Control units of a driverless truck, 3.5 kg in all, need a common carrier that lifts out for repair. 300 a year.

Datum: centre-line, rear face of the front wall; distances run back from it.
- Side plates 804 apart inside. Ledges 22 wide run from 4 to 292 back, with M6 threads at ±389, 34 and 244 back.
- Each unit has two M5 screws in line across the truck (middle; distance back; spacing): computer -235; 134; 204. Safety controller 8; 134; 240. Network switch 180; 64; 122. Radio 310; 64; 94. Horn 40; 36; 64. Contactor 290; 194; 90.
- Circuit board: four M3 at 75 and 185, 209 and 279 back.
- Leads come up round the rear edge.
- Heat: about 60 W, mostly from the computer. Air up to 40 °C, with shocks from floor joints.

The units all bolt down from above, so a flat plate will do. Aluminium 6061 spreads the computer's heat over the whole area, and needs no paint.

I cut it by laser to 796 x 288 mm. That leaves 4 mm to each side plate for lifting it out, and fills the ledges' length. All holes come from the units' places: M5 and M3 threads, and four 6.6 mm holes over the ledges. No nuts are needed underneath, where nobody could hold them.

The thickness is 6 mm, so the M5 threads get more than one diameter. It also settles the sag. Plate and units weigh about 7 kg over a span of 778: 5 x 70 x 778³ / (384 x 69,000 x 5,184) = 1.2 mm. At 4 mm it would sag by over 3. The corners are rounded by 6, for the hands that lift the plate out. That does nothing for the leads, which pass the straight rear edge: shocks would chafe them on the square rims that the laser leaves. So a router rounds the upper and lower rims by 1 mm after cutting. It runs right round the plate, which spares the hands too.

The part in CadQuery (millimetres):

```python
"""Electronics tray, underside at z = 0. x runs to the right from the centre-line, y forward; the front wall's rear face is at y = 664, so a distance back from it is 664 - y."""

import cadquery as cq

CLEAR = {3: 3.4, 4: 4.5, 5: 5.5, 6: 6.6, 8: 9, 10: 11, 12: 13.5, 16: 17.5, 20: 22}
HALF, SIDE_T = 410, 8
INSIDE = HALF - SIDE_T
TRAY_Y = (372, 660)
TRAY_SCREWS = [(389, 420), (389, 630)]
TRAY_T = 6
BOARD_AT = (130, 420)
BOARD_HOLE = (55, 35)
TRAY_UNITS = {"Navigation computer": (190, 130, 58, 8, (-235, 530)), "Safety controller": (226, 100, 60, 26, (8, 530)), "Ethernet switch": (108, 66, 35, 6, (180, 600)),
              "Wireless client": (80, 56, 30, 2, (310, 600)), "Horn": (50, 50, 32, 1, (40, 628)), "Charge contactor": (76, 52, 50, 3, (290, 470))}
EAR = 7
SIDES = (1, -1)


def paired(*corners):
    """Corners or places on the right, and their mirror images on the left."""
    return [*corners, *[(-corner[0], *corner[1:]) for corner in reversed(corners)]]


BOARD_HOLES = [(u * BOARD_HOLE[0], v * BOARD_HOLE[1]) for u in SIDES for v in SIDES]


def ears(unit):
    length, (x, y) = unit[0], unit[4]
    return [(x + way * (length / 2 + EAR), y) for way in SIDES]


def make_electronics_tray():
    return (
        cq.Workplane("XY", origin=(0, TRAY_Y[0], 0))
        .box(2 * (INSIDE - 4), TRAY_Y[1] - TRAY_Y[0], TRAY_T, centered=(True, False, False))
        .edges("|Z").fillet(6)
        .faces("<Z or >Z").edges().fillet(1)  # keeps the rear edge from chafing the leads
        .faces(">Z").workplane(origin=(0, 0, TRAY_T))
        .pushPoints(paired(*TRAY_SCREWS)).hole(CLEAR[6])
        .pushPoints([at for unit in TRAY_UNITS.values() for at in ears(unit)]).hole(5)
        .pushPoints([(BOARD_AT[0] + x, BOARD_AT[1] + y) for x, y in BOARD_HOLES]).hole(3)
    )


result = make_electronics_tray()
```
